- Drives the two jaws of a plate gripper in opposite directions.
- Two module 1 racks with 20° teeth lie on either side, their pitch lines 8.5 mm from the pinion's axis and their tooth tips 7.5 mm from it.
- Datum: the gripper's bottom plate. The racks are 14 mm high from there, and a web closes the space at 14.1 mm.
- The motor shaft comes from above and ends at 3 mm. It is 4 mm thick, with a flat 0.5 mm deep.
- A key can reach in from the side at 10.5 mm, through a 4.5 mm hole, but only before the racks go in: one of them then covers the hole.
- Each jaw moves 15 mm at most. Each rack takes 20 N, at worst 40 N.
- It turns back and forth all day, with a little grease.
- 40 needed a year.

Pitch lines at 8.5 mm and module 1 give 17 teeth, about the fewest that 20° teeth allow without undercut. The face is 6 mm wide. At 40 N a tooth sees about 40 / (6 x 1 x 0.3) = 22 MPa, so stainless 303 is ample and cuts well.

The set screw needs metal of its own, so that no tooth is drilled. A hub 13 mm across stands 5 mm above the teeth. It lies inside the 14.5 mm root circle, so the hob runs out over it, and it clears the racks' tips by 1 mm. With the pinion 2 mm above the plate, the M3 hole at 8.5 mm of its height meets the key at 10.5. The whole piece is 11 mm high and ends 1.1 mm below the web.

The blank is turned and reamed to 4 mm, then hobbed. The teeth are 0.1 mm thinner than nominal, so that two racks at once cannot bind it.

CAD program (CadQuery, mm):

```python
"""Pinion. Involute teeth of 20 degrees; a gap faces +x, where the set screw goes in."""

import math
import cadquery as cq

GEAR_MOTOR = dict(d=25, length=56, shaft=4, out=14, pcd=17, bolts=2, pilot=7)
GRIP_MODULE = 1
GRIP_TEETH = 17
GRIP_PITCH_R = GRIP_MODULE * GRIP_TEETH / 2
BACKLASH = 0.1
PINION_FACE = 6
PINION_HUB = (13, 11)

base, tip, root = GRIP_PITCH_R * math.cos(math.radians(20)), GRIP_PITCH_R + GRIP_MODULE, GRIP_PITCH_R - 1.25 * GRIP_MODULE
involute = lambda r: math.tan(math.acos(min(base / r, 1))) - math.acos(min(base / r, 1))
half = lambda r: (math.pi * GRIP_MODULE / 2 - BACKLASH) / (2 * GRIP_PITCH_R) + involute(GRIP_PITCH_R) - involute(r)
radii = [root, *(base + (tip - base) * k / 4 for k in range(5))]
flank = [(r, -half(r)) for r in radii] + [(r, half(r)) for r in reversed(radii)]
teeth = [
    (r * math.cos(a + (k + 0.5) * math.tau / GRIP_TEETH), r * math.sin(a + (k + 0.5) * math.tau / GRIP_TEETH))
    for k in range(GRIP_TEETH)
    for r, a in flank
]

hub = cq.Workplane("XY", origin=(0, 0, PINION_FACE)).circle(PINION_HUB[0] / 2).extrude(PINION_HUB[1] - PINION_FACE)
bore = cq.Workplane("XY").circle(GEAR_MOTOR["shaft"] / 2).extrude(PINION_HUB[1])
set_screw = cq.Workplane("YZ", origin=(0, 0, 8.5)).circle(3 / 2).extrude(7)

result = cq.Workplane("XY").polyline(teeth).close().extrude(PINION_FACE).union(hub).cut(bore).cut(set_screw)
```
